- Needed: 600 energy-absorbing blocks a year for the elbow stop of an industrial robot, two to each arm.
- Each is glued to the end face of a steel stop. That face is radial to the elbow axis, flat from 107 to 138 mm out, and 32 mm wide along the axis.
- A cast aluminium lug swings toward it. The lug's face is also radial, from 103 to 136 mm out with its corners rounded by 4 mm, and covers all but the last 4 mm of the stop's width.
- At the end of working travel the two faces are 12.5° apart; the block must still be clear.
- Worst case: a run-in at full speed and load, 105 J. The lug's root allows 25 kN.
- The block alone must absorb this; nothing else at this joint is meant to yield.
- Oil mist and metal dust.

This block has to store energy, so it wants all the thickness the gap allows. The faces stand 12.5° apart at the working limit, which is 23.8 mm at the block's inner edge, 107.5 mm out. I use 22 mm and keep 1.8 mm clear.

Squeezed by half, it has 11 mm of stroke: 105 J / 0.011 m = 9.5 kN on average. Force climbs steeply toward the end, and I estimate a peak under 25 kN, which wants a drop test. The lug reaches the inner edge first, so the load builds gradually.

The face is 30 × 30 mm, which fills the stop's flat within half a millimetre at each end and gives the most area under the lug.

Polyurethane bears high pressure and oil, and recovers after a blow. Its hardness decides both the stroke and the peak. About 27 × 28.5 mm = 770 mm² lie under the lug, so the average is 9.5 kN / 770 mm² = 12 MPa. That takes a hard grade: I would begin the drop test at 95 Shore A, as a soft block would bottom out. Square bar cut to length gives the whole shape; at this quantity a mould would add cost and nothing else.

The model, in build123d:

```python
"""J3 (elbow) buffer. The origin is the middle of the glued face, 122.5 mm from the elbow axis; z points away from the stop."""

import math
from build123d import *

J3_BUFFER_SIDE, J3_BUFFER = 30, 22  # squeezed by half, it takes up a run-in at full speed and load (105 J) with an estimated peak under 25 kN


class Chamfer(float):
    """The size of a corner that is cut off straight, where a plain number would round it."""


def outline(corners):
    """A face through corners (x, y); a third number rounds that corner, or cuts it off if it is a Chamfer."""
    spots, pieces = [Vector(*c[:2]) for c in corners], []
    for k, corner in enumerate(corners):
        here, size = spots[k], corner[2] if len(corner) > 2 else 0
        back, on = (spots[k - 1] - here).normalized(), (spots[(k + 1) % len(spots)] - here).normalized()
        if not size:
            pieces.append([here])
        elif isinstance(size, Chamfer):
            pieces.append([here + back * size, here + on * size])
        else:
            half = math.radians(back.get_angle(on)) / 2
            leg, rise = size / math.tan(half), size / math.sin(half) - size
            pieces.append([here + back * leg, here + (back + on).normalized() * rise, here + on * leg])
    edges = []
    for piece, following in zip(pieces, pieces[1:] + pieces[:1]):
        if len(piece) > 1:
            edges.append(Edge.make_line(*piece) if len(piece) == 2 else Edge.make_three_point_arc(*piece))
        if (following[0] - piece[-1]).length > 1e-6:
            edges.append(Edge.make_line(piece[-1], following[0]))
    face = Face(Wire(edges))
    return face if face.normal_at().Z > 0 else outline(corners[::-1])


def oblong(x0, y0, x1, y1, corner=0):
    return outline([(x0, y0, corner), (x1, y0, corner), (x1, y1, corner), (x0, y1, corner)])


def centred(width, height, corner=0, at=(0, 0)):
    return oblong(at[0] - width / 2, at[1] - height / 2, at[0] + width / 2, at[1] + height / 2, corner)


with BuildPart() as part:
    extrude(centred(J3_BUFFER_SIDE, J3_BUFFER_SIDE), J3_BUFFER)

result = part.part
```
